In a three-jaw gripper, one piece on the piston rod's axis pulls all three jaws in and pushes them out. Needed: 500 a year. Positions are for closed jaws, measured from the middle of this piece's top.

- Jaws at 60°, 180° and 300°. Their inner ends lean inward going up, 20° from the axis, and cross the top's height at radius 18.4 mm. Behind each end lie a 7 mm lip with a 9 mm neck, then a T-slot 8 mm thick and 19 mm wide, square to the slope. The slot's corners have 1 mm radii; the neck's edges are chamfered 0.8 mm where it meets the slot.
- The jaws' undersides are 12.2 mm below the top. Loaded jaws tip outward at the top within their play.
- The piece moves up 22 mm; a cover is 23.5 mm above the top. The room's floor is 18.5 mm below it.
- Below the floor it runs in a sealed 32 mm bore.
- The piston's 32 mm seat ends 66.5 mm below the top, with an M12 screw and a 4 mm pin at radius 12 mm, 0°.
- Pull: 9,700 N closed, 11,100 N open; greased.

Closed, the contact is short and carries 9,700 / 3 / sin 20° = 9,450 N a jaw without friction. On about 62 mm² that is 150 MPa, sliding. I use 16MnCr5, turned and milled, case hardened, and ground on rod and slopes.

Rod, hub and T-heads are one piece, so the three slopes are ground true to the rod that guides them.

- Each T-head is 18.5 mm wide and 7.88 mm thick, with 0.06 mm of play on each slope. Its web is 8.5 mm wide.
- The top 3 mm of the pulling face falls back by 5°, so a tipped jaw does not bear on the edge.
- Edges are chamfered 0.8 mm to clear the corners of the T-slots.
- The hub is 33 mm across and blends into the webs with 4.5 mm radii.
- The 31.96 mm rod has a grinding relief under the hub and a lead-in at its end for the seal.

The model, in build123d:

```python
"""Wedge hook."""

import math
from build123d import *

HEIGHT = 111  # robot face to jaw face
JAW_ANGLES = (180, 300, 60)
WEDGE_ANGLE = 20  # from the piston's axis
PISTON_STROKE = 22
WEDGE_SLOPE = math.tan(math.radians(WEDGE_ANGLE))
EDGE = 0.5
LEAD_W, LEAD_L = 0.6, 1.6  # lead-in wherever a seal passes
LEAD_IN = 0.6  # on the jaws' noses, the T-slots' mouths and the T-heads
ROD_TAP = (12, 1.75, 10.2, 24, 29)
FLOOR_T = 7
PIN_HOLE_D, PIN_HOLE_DEPTH = 4.1, 3.5
PISTON_PIN_R = 12
ROD_SEAT_Z = 12  # deep enough to centre the rod before the clocking pin meets it
COVER_T = 2
JAW_R, JAW_PROUD = 60.5, 2
JAW_STEP, JAW_NOSE = 4.5, -50.5  # the part that runs under the cover
LIP_T = 7
T_SLOT_T = 8
T_FILLET, T_EDGE = 1, 0.8  # in the corners of T-slot and T-head, and the chamfer that clears it
WEDGE_H, HUB_D, HUB_FILLET = 17, 33, 4.5
HOOK_W, WEB_W, HOOK_PLAY = 18.5, 8.5, 0.06
HOOK_REACH, WEB_REACH = 38, 33.5  # a T-head ends in an upright face, its outer lead-in
HOOK_INNER, HOOK_OUTER = LIP_T + HOOK_PLAY, LIP_T + T_SLOT_T - HOOK_PLAY
EASE_H, EASE_ANGLE = 3, 5  # end relief at the top of each inner face, so that a gripping jaw doesn't tip onto the T-head's edge
EASE_SLOPE = math.tan(math.radians(WEDGE_ANGLE - EASE_ANGLE))
ROD_D, ROD_RELIEF_D, ROD_RELIEF_W, ROD_RELIEF_R = 31.96, 31.3, 2.5, 0.8  # relief DIN 509 E
WEDGE_CLEAR = 1.5  # to the cover when open; as much is left to the room's floor when closed
WEDGE_Z = HEIGHT - COVER_T - WEDGE_CLEAR - PISTON_STROKE
WEDGE_L = WEDGE_Z - FLOOR_T - ROD_SEAT_Z
WEDGE_NOSE = JAW_R + JAW_NOSE + (HEIGHT + JAW_PROUD - JAW_STEP - WEDGE_Z) * WEDGE_SLOPE  # where a jaw's sloping end passes the wedge's top
HANGING = (Align.CENTER, Align.CENTER, Align.MAX)


def on_slope(x0, z0, behind, z):
    """The x at height z of a sloping face that lies behind the slope through x0, z0."""
    return x0 + behind / math.cos(math.radians(WEDGE_ANGLE)) + (z0 - z) * WEDGE_SLOPE


def hook_x(behind, z):
    return on_slope(WEDGE_NOSE, 0, behind, z)


def ease_x(z):
    """The x at height z of a T-head's end relief."""
    return hook_x(HOOK_INNER, -EASE_H) - (z + EASE_H) * EASE_SLOPE


def outline(points, plane=Plane.XZ):
    with BuildSketch(plane) as sketch:
        with BuildLine():
            Polyline(*points, close=True)
        make_face()
    return sketch.sketch


def hook_section():
    """A T-head from the side, with a lead-in at the foot of both its faces and the end relief at the top of the inner one."""
    outer_lead = (hook_x(HOOK_OUTER, 0) - HOOK_REACH) / WEDGE_SLOPE
    inner_lead = LEAD_IN / (1 - WEDGE_SLOPE) - WEDGE_H
    return [(hook_x(HOOK_OUTER, 0), 0), (HOOK_REACH, outer_lead), (HOOK_REACH, -WEDGE_H),
            (hook_x(HOOK_INNER, -WEDGE_H) + LEAD_IN, -WEDGE_H), (hook_x(HOOK_INNER, inner_lead), inner_lead), (ease_x(-EASE_H), -EASE_H), (ease_x(0), 0)]


def tapped(tap):
    """The room of a tapped hole, down from z = 0."""
    thread, _, core, thread_depth, drill_depth = tap
    with BuildPart() as hole:
        Cylinder(thread / 2, thread_depth, align=HANGING)
        Cylinder(core / 2, drill_depth, align=HANGING)
    return hole.part


def t_head():
    """A sloping T-head on the end of its web"""
    with BuildPart() as head:
        extrude(outline(hook_section()), HOOK_W / 2, both=True)
        chamfer(head.faces().filter_by(Axis.Y).edges(), T_EDGE)
        Box(WEB_REACH, WEB_W, WEDGE_H, align=(Align.MIN, Align.CENTER, Align.MAX))
        web_sides = head.faces().filter_by(Axis.Y).sort_by(Axis.X)[:2]
        fillet(web_sides.edges().filter_by_position(Axis.X, WEDGE_NOSE, HOOK_REACH), T_FILLET)
    return head.part


rod, head = ROD_D / 2, t_head()
rod_end = Plane((0, 0, -WEDGE_L), z_dir=(0, 0, -1))
with BuildPart() as wedge:
    # Hub, three webs and their T-heads
    with BuildSketch() as star:
        Circle(HUB_D / 2)
        with PolarLocations(WEB_REACH / 2, 3, JAW_ANGLES[0]):
            Rectangle(WEB_REACH, WEB_W)
        fillet([v for v in star.vertices() if Vector(v).length < HUB_D / 2 + 1 and abs(v.Y) > 1], HUB_FILLET)
    extrude(amount=-WEDGE_H)
    with PolarLocations(0, 3, JAW_ANGLES[0]):
        add(head)
    # Piston rod, with a rounded grinding relief under the hub
    with BuildSketch(Plane.XZ) as profile:
        root = (ROD_RELIEF_D / 2, -WEDGE_H)
        Polygon((0, -WEDGE_L), (rod - LEAD_W, -WEDGE_L), (rod, LEAD_L - WEDGE_L), (rod, -WEDGE_H - ROD_RELIEF_W),
                (ROD_RELIEF_D / 2, -WEDGE_H - ROD_RELIEF_W / 2), root, (HUB_D / 2, -WEDGE_H), (0, -WEDGE_H / 2), align=None)
        fillet(profile.vertices().sort_by_distance(root)[0], ROD_RELIEF_R)
    revolve(axis=Axis.Z)
    with Locations(rod_end):
        add(tapped(ROD_TAP), mode=Mode.SUBTRACT)
    with Locations(rod_end.shift_origin((PISTON_PIN_R, 0, -WEDGE_L))):
        CounterSinkHole(PIN_HOLE_D / 2, PIN_HOLE_D / 2 + EDGE, PIN_HOLE_DEPTH, 90)

result = wedge.part
```
